Eight pins per drone, 16,000 a year. The same pin should serve two joints: the folding arm and the swing bolt that locks it. Both are opened and shut daily, in dust and spray, and the workshop must be able to take the pin out with hand tools.

Datum: the top face of the aluminium block that holds it. The block is 52 mm high with 8 mm H7 bores. In the arm's joint, its two legs are each 9.8 mm thick, at top and bottom; between them the arm bears on the pin through two bronze bushes, seated from 8.5 to 15 mm above and below mid-height. In the other joint a 9 mm thick eye sits near the middle.

The pull across the pin reaches 3.4 kN. The pin drops in from above, and is kept in by a DIN 6799 E-clip, size 6, 0.7 mm thick.

With the arm's load taken at the middle of each bush's seat and each leg, the pin bends at 1,700 N × 9.35 mm / 50 mm³ = 320 MPa. The same sum for the eye, with 13 mm, gives about 440. Stainless 420, hardened, yields above 1,000 MPa, does not wear against the bushes and resists the spray fairly well. A soft stainless pin, which yields at about 350 MPa or less, could bend and would score.

It is turned from bar, hardened, and ground to 7.97 mm, which leaves 0.03 mm of play in the nominal bore.

A head 12 mm across and 2.5 mm high stops it on the block. The clip's groove, 6 mm in diameter and 0.8 mm wide, starts 52.2 mm below the head, so the pin floats by 0.3 mm and the clip is never wedged. Beyond the groove 1.9 mm of full diameter backs the clip. A 0.6 mm chamfer finds the bores.

The groove lies outside the block, so the pull never crosses its thinner section.

CAD program (FreeCAD, mm):

```python
"""Hinge pin. z = 0 under the head."""

import FreeCAD as App
import Part
from FreeCAD import Vector

BAY_H = 52
HINGE_PIN_D = 8
HINGE_PIN_PLAY = 0.03
PIN_HEAD_D, PIN_HEAD_H, PIN_GROOVE_D, PIN_GROOVE_W, PIN_TAIL, PIN_FLOAT = 12, 2.5, 6, 0.8, 2.5, 0.2  # groove for an E-clip DIN 6799 6


def lathe_part(*outline):
    """A solid of revolution about z from its half section (radius, z)."""
    points = [Vector(x, 0, z) for x, z in outline]
    face = Part.Face(Part.makePolygon(points + points[:1]))
    return face.revolve(Vector(0, 0, 0), Vector(0, 0, 1), 360)


PIN_GROOVE_Z = -BAY_H - PIN_FLOAT
PIN_END_Z = PIN_GROOVE_Z - PIN_GROOVE_W - PIN_TAIL

r, head, groove = (HINGE_PIN_D - HINGE_PIN_PLAY) / 2, PIN_HEAD_D / 2, PIN_GROOVE_D / 2

result = lathe_part((0, PIN_END_Z), (r - 0.6, PIN_END_Z), (r, PIN_END_Z + 0.6), (r, PIN_GROOVE_Z - PIN_GROOVE_W), (groove, PIN_GROOVE_Z - PIN_GROOVE_W), (groove, PIN_GROOVE_Z),
                  (r, PIN_GROOVE_Z), (r, 0), (head, 0), (head, PIN_HEAD_H), (0, PIN_HEAD_H))
Part.show(result)
```
